- Upper of two plates that hold a drone's four diagonal arms in a cross.
- Datum: the crossing of the arms' axes. The plate lies on clamps whose tops are at z = 24; its partner lies as far below.
- M4 clamp bolts stand at 75 and 115 mm along each arm, 25 mm to either side of it. Four M4 posts stand at (±74, ±116).
- A power board with clipped corners, 117 mm across, must lift out through the middle. The flight controller on it reaches z = 30.
- Leads at the front and rear walls must stay within a hand's reach.
- The pod's outline has corners at (±128, ±40), (±138, ±94) and (±72, ±160). Stay 10 mm inside it.
- An arm can bring 40 N·m of bending.
- 1,500 a year, in a dry pod.

Together the two plates form a sandwich 50 mm deep. An arm's 40 N·m reaches this plate as a push or pull of 40 / 0.05 = 800 N in its own plane. Leaving aside the small lands at the screw holes, the narrowest strip is 12 mm wide, between a window and the outer edge. At 2 mm thickness, a straight pull of 800 N on it alone would be 800 / 24 = 33 MPa. But the pull must go round the middle opening, and that bends the strips. When two opposite arms pull, 400 N passes at the front and 400 N at the rear, at 45° to the strips: 283 N along them and 283 N across. Let the 16 mm strip between opening and window take all of it. Over the window's 76 mm it bends with 283 x 38 = 10,750 N·mm; its section modulus is 2 x 16² / 6 = 85 mm³, so that is 126 MPa, and the pull adds 283 / 32 = 9 MPa. These 135 MPa are half of the 276 MPa at which 6061-T6 yields. So 2 mm of 6061-T6 is enough.

The middle opening is 128 mm across. That lets the board out and the controller stand through, and still leaves nearly 13 mm of metal to the nearest bolt holes. Two windows of 76 x 48 mm, at y = ±104, open the way to the leads at the front and rear and save weight.

The outline follows the pod, 20 mm inside it. All twenty fastener holes are 4.5 mm. The part is flat, so a laser cuts everything in one pass without a tool, and it is anodised.

CAD program (FreeCAD, mm):

```python
"""Upper hub plate. Drawn with its underside at z = 0; in place, that face lies 24 mm above the crossing of the arms' axes."""

import math
import FreeCAD as App
import Part
from FreeCAD import Vector

CLEAR = {3: 3.4, 4: 4.5, 5: 5.5}  # clearance holes
POD_CORNERS = [(128, 40), (138, 94), (72, 160)]
POD_R = 30
POD_WAIST_R = 200
CLAMP_R = (75, 115)
CLAMP_BOLT = 25
PLATE_T, PLATE_INSET, PLATE_EYE_D, PLATE_WINDOW, PLATE_WINDOW_Y = 2, 20, 128, (76, 48, 12), 104  # aluminium plates
POD_SCREW = (74, 116)
PZ = Vector(0, 0, 1)


def rod(at, way, d, length):
    return Part.makeCylinder(d / 2, length, Vector(*at), way)


def corners(x, y):
    return [(-x, -y), (x, -y), (-x, y), (x, y)]


def pod_outline(inset=0):
    half = [(x, -y) for x, y in POD_CORNERS[::-1]] + POD_CORNERS
    points = [Vector(way * x, way * y, 0) for way in (1, -1) for x, y in half]
    arcs = []
    for i, p in enumerate(points):
        to_last = (points[i - 1] - p).normalize()
        to_next = (points[(i + 1) % len(points)] - p).normalize()
        middle = (to_last + to_next).normalize()
        angle = to_last.getAngle(to_next) / 2
        # the waist corners are hollow, so the inset widens their radius
        waist = abs(p.y) == POD_CORNERS[0][1]
        r = POD_WAIST_R if waist else POD_R
        inset_r = r + inset if waist else r - inset
        centre = p + middle * (r / math.sin(angle))
        start = p + to_last * (r / math.tan(angle)) - centre
        end = p + to_next * (r / math.tan(angle)) - centre
        arcs.append((centre + start * (inset_r / r), centre - middle * inset_r, centre + end * (inset_r / r)))
    edges = []
    for i, arc in enumerate(arcs):
        edges.append(Part.LineSegment(arcs[i - 1][2], arc[0]).toShape())
        edges.append(Part.Arc(*arc).toShape())
    return Part.Face(Part.Wire(edges))


def clamp_bolts():
    spots = [App.Rotation(PZ, a).multVec(Vector(r, side * CLAMP_BOLT, 0)) for a in (225, 315, 135, 45) for r in CLAMP_R for side in (-1, 1)]
    return [(p.x, p.y) for p in spots]


def window(y):
    width, height, r = PLATE_WINDOW
    box = Part.makeBox(width, height, PLATE_T, Vector(-width / 2, y - height / 2, 0))
    return box.makeFillet(r, [e for e in box.Edges if e.BoundBox.ZLength > PLATE_T / 2])


def hub_plate(bolt_d):
    plate = pod_outline(PLATE_INSET).extrude(PZ * PLATE_T)
    cuts = [window(-PLATE_WINDOW_Y), window(PLATE_WINDOW_Y)]
    cuts += [rod((x, y, 0), PZ, bolt_d, PLATE_T) for x, y in clamp_bolts()]
    cuts += [rod((x, y, 0), PZ, CLEAR[4], PLATE_T) for x, y in corners(*POD_SCREW)]
    return plate.cut(cuts)


plate = hub_plate(CLEAR[4])
plate = plate.cut(rod((0, 0, 0), PZ, PLATE_EYE_D, PLATE_T))

result = plate
Part.show(result)
```
